Background: a satellite receiver with a built-in compass stands on top of a short mast on a drone. This piece lies between the two. Datum: the mast's centre, with -y pointing outboard.

- Below: a mast head 30 mm long and 14 mm wide, centred on the datum, with an M3 screw coming up through its middle. A lead can rise through it at x = 8 or x = -8.
- Above: the receiver, 58 mm across, 17 mm high and 45 g, centred at y = -21. It has M3 threads at y = 0 and y = -34; the outer one takes a thumb screw from below.
- The receiver's whole underside must be covered against knocks.
- The piece itself must be neither magnetic nor conducting, as it lies under the compass and antenna.
- Sun, rain and vibration up to 5 g.
- 60 a year.

Metal is out under an antenna, so I take phenolic laminate and rout it from 2 mm sheet.

A plain disc does the job. At 68 mm across and centred under the receiver, it stands out 5 mm all round, so a knock meets the plate's edge first. The same disc reaches 13 mm inboard of the mast's centre, which covers the 14 mm wide head without any added tongue.

The load is small: 45 g at 5 g is 2.2 N, acting 14 mm beyond the head's edge, or 0.03 N m. Two millimetres is ample for that and gives the thumb screw something firm to pull on.

There are four holes. Two of 3.4 mm, 34 mm apart, take the screws, and two of 4 mm at x = ±8 let the lead drop straight into either rod of the mast.

The part in build123d (millimetres):

```python
"""Right mast plate."""

from build123d import *

UP = (0, 0, 1)
BOTH = (-1, 1)
CUT = Mode.SUBTRACT
M3_CLEAR = 3.4
PLATE_T = 2
MAST_X = 8
PUCK_OUT = 21
PUCK_SCREW = 34
MAST_PLATE_D = 68
LINK_IN = 57
LINK_SCREW = 12
LINK_LEAD = (0, 22)


def holes(places, d):
    with Locations(places):
        Circle(d / 2, mode=CUT)


def plate(outline, thickness):
    with BuildPart() as p:
        extrude(outline.sketch, thickness, dir=UP)
    return p.part


link = False

with BuildSketch() as s:
    with Locations((0, -PUCK_OUT)):
        Circle(MAST_PLATE_D / 2)
    if link:
        with Locations((0, (LINK_IN - PUCK_OUT) / 2)):
            SlotCenterToCenter(LINK_IN + PUCK_OUT, 44, rotation=90)
        holes([(0, LINK_IN + side * LINK_SCREW) for side in BOTH], M3_CLEAR)
        holes([LINK_LEAD], 6)
    holes([(0, 0), (0, -PUCK_SCREW)], M3_CLEAR)
    holes([(MAST_X, 0), (-MAST_X, 0)], 4)

result = plate(s, PLATE_T)
```
